A moulded lever in a model aircraft's pitch control rocks through ±9° on two short journals, one on each side. This part is the journal.

- The lever's bore is 4.00 mm and 5.8 mm long.
- It stands on the flat end of a plastic boss, 7 mm across, with a hole for a 2.2 × 13 mm tapping screw. The screw's head is 4.2 mm across.
- The screw must end up tight while the lever still turns freely, with no more than 0.5 mm of movement along the pivot.
- The lever must not slip off over the screw's head.
- Clearance in the lever's bore: under 0.05 mm, since it shows up as slop at the rotor blades.
- About 41 N across the axis, reversing, in dust and without regular oiling.
- Leave at least 5 mm of screw in the boss. Quantity: 12,000 a year.

If the screw itself were the pivot, its thread would wear the lever and tightening it would jam the joint. A bush separates the two jobs: the screw clamps the bush, and the lever turns on the bush.

It is turned from C360 brass, which cuts cleanly to a close diameter. The journal is 3.97 mm, 0.03 mm under the bore. The pressure is 41 / (3.97 × 5.8) = 1.8 MPa, which is low. Even so, the glass fibres in the lever's nylon wear brass, faster in dust, and 0.02 mm of wear brings the clearance to its limit. Check the play at each service, and change the bush, or the lever if its bore has worn, before it reaches 0.05 mm.

The journal is 6.2 mm long against the lever's 5.8 mm, so 0.4 mm stays free however hard the screw is driven. A flange of 5.5 × 0.6 mm holds the lever on, which the 4.2 mm screw head could hardly do alone. The 2.3 mm bore clears the screw. With 6.8 mm of bush under the head, 6.2 mm of screw is left for the boss. A 0.2 mm chamfer leads the journal into the lever.

The part in CadQuery (millimetres):

```python
"""Lever bush."""

import cadquery as cq

BUSH_PLAY = 0.03
LEVER_BORE = 4
BUSH_D, BUSH_BORE, BUSH_LENGTH, BUSH_FLANGE_D, BUSH_FLANGE_T = LEVER_BORE - BUSH_PLAY, 2.3, 6.2, 5.5, 0.6

result = (
    cq.Workplane("XY")
    .circle(BUSH_D / 2)
    .extrude(BUSH_LENGTH)
    .faces("<Z")
    .chamfer(0.2)
    .union(cq.Workplane("XY", origin=(0, 0, BUSH_LENGTH)).circle(BUSH_FLANGE_D / 2).extrude(BUSH_FLANGE_T))
    .cut(cq.Workplane("XY").circle(BUSH_BORE / 2).extrude(BUSH_LENGTH + BUSH_FLANGE_T))
)
```
